In a telescopic handle, an inner tube slides in a middle tube. This piece sits in the middle tube's mouth and guides the inner one.
- Middle tube: aluminium, 22 × 16 mm outside, 3 mm corners, 1 mm wall.
- Inner tube: anodised aluminium, 18 × 12 mm, 2 mm corners. It must slide without rattle or grease.
- At full extension, a stop on the inner tube's foot strikes the sleeve from below, with about 50 N from a brisk pull. A steel latch takes any larger load after 0.25 mm more.
- Retention: after fitting, each broad wall of the tube is dimpled inward, 4 mm wide and 0.6 mm deep, from 1.8 to 4.8 mm below the mouth.
- With the handle pushed in, the grip rests on the sleeve's top.
- Grit and rain get in. Make 6,000 a year.

Only 1 mm separates the two tubes on each side, so the guide is a thin moulded sleeve. PA6 slides dry on anodised aluminium and is tough enough for a wall of about 0.75 mm.

The sleeve reaches 10 mm into the tube. A 2 mm lip covers the tube's cut edge and takes the grip when the handle is pushed in. The bore leaves 0.25 mm a side at the top and, through its draft, about 0.12 mm at the bottom, where it guides.

The dimples need something to hold. A notch 5 mm wide runs down each broad side from the lip and ends 4.85 mm below the tube's mouth, just under the dimple. When the stop strikes from below, the notch floors bear on both dimples. The sleeve's draft leaves 0.05 mm between it and the tube there, so 0.55 mm of each dimple's depth bears: 50 / (2 × 4 × 0.55) = 11 MPa. The notches are open at the top, so fins on the core pin form them and the mould needs no slide.

CAD program (FreeCAD, mm):

```python
"""Middle sleeve."""

import math

import FreeCAD as App
import Part
from FreeCAD import Vector

TUBE_WALL = 1
SLIDE_PLAY = 0.2
MIDDLE = (22, 16, 3)
INNER = (18, 12, 2)
SLEEVE_L = 10
SLEEVE_LIP = 2
DIMPLE = (4, 0.6, 3)


def rounded(section, z, grow=0):
    length, width, radius = section[0] + 2 * grow, section[1] + 2 * grow, section[2] + grow
    x, y = length / 2, width / 2
    cx, cy = x - radius, y - radius
    up = Vector(0, 0, 1)
    return Part.Wire([
        Part.makeCircle(radius, Vector(cx, cy, z), up, 0, 90),
        Part.makeLine(Vector(cx, y, z), Vector(-cx, y, z)),
        Part.makeCircle(radius, Vector(-cx, cy, z), up, 90, 180),
        Part.makeLine(Vector(-x, cy, z), Vector(-x, -cy, z)),
        Part.makeCircle(radius, Vector(-cx, -cy, z), up, 180, 270),
        Part.makeLine(Vector(-cx, -y, z), Vector(cx, -y, z)),
        Part.makeCircle(radius, Vector(cx, -cy, z), up, 270, 360),
        Part.makeLine(Vector(x, -cy, z), Vector(x, cy, z)),
    ])


def drafted(section, z, depth, taper, grow=0):
    """Extrudes a rounded section down from a height, with draft."""
    draft = depth * math.tan(math.radians(taper))
    return Part.makeLoft(
        [rounded(section, z, grow), rounded(section, z - depth, grow - draft)], True, True
    )


DIMPLE_Z = -3.3  # from the middle tube's top
SLEEVE_NOTCH = (DIMPLE[0] + 1, SLEEVE_LIP - DIMPLE_Z + DIMPLE[2] / 2 + 0.05)  # width and depth
outside = MIDDLE
inside = INNER
notched = True

top = SLEEVE_LIP
piece = drafted(outside, top, SLEEVE_LIP, 1)
piece = piece.fuse(drafted(outside, 0, SLEEVE_L, 0.6, -TUBE_WALL)).removeSplitter()
piece = piece.cut(drafted(inside, top, SLEEVE_L + SLEEVE_LIP, 0.6, SLIDE_PLAY + 0.05))
if notched:
    piece = piece.cut(drafted((SLEEVE_NOTCH[0], 2 * outside[1], 1), top, SLEEVE_NOTCH[1], 0.6))

result = piece.removeSplitter()
Part.show(result)
```
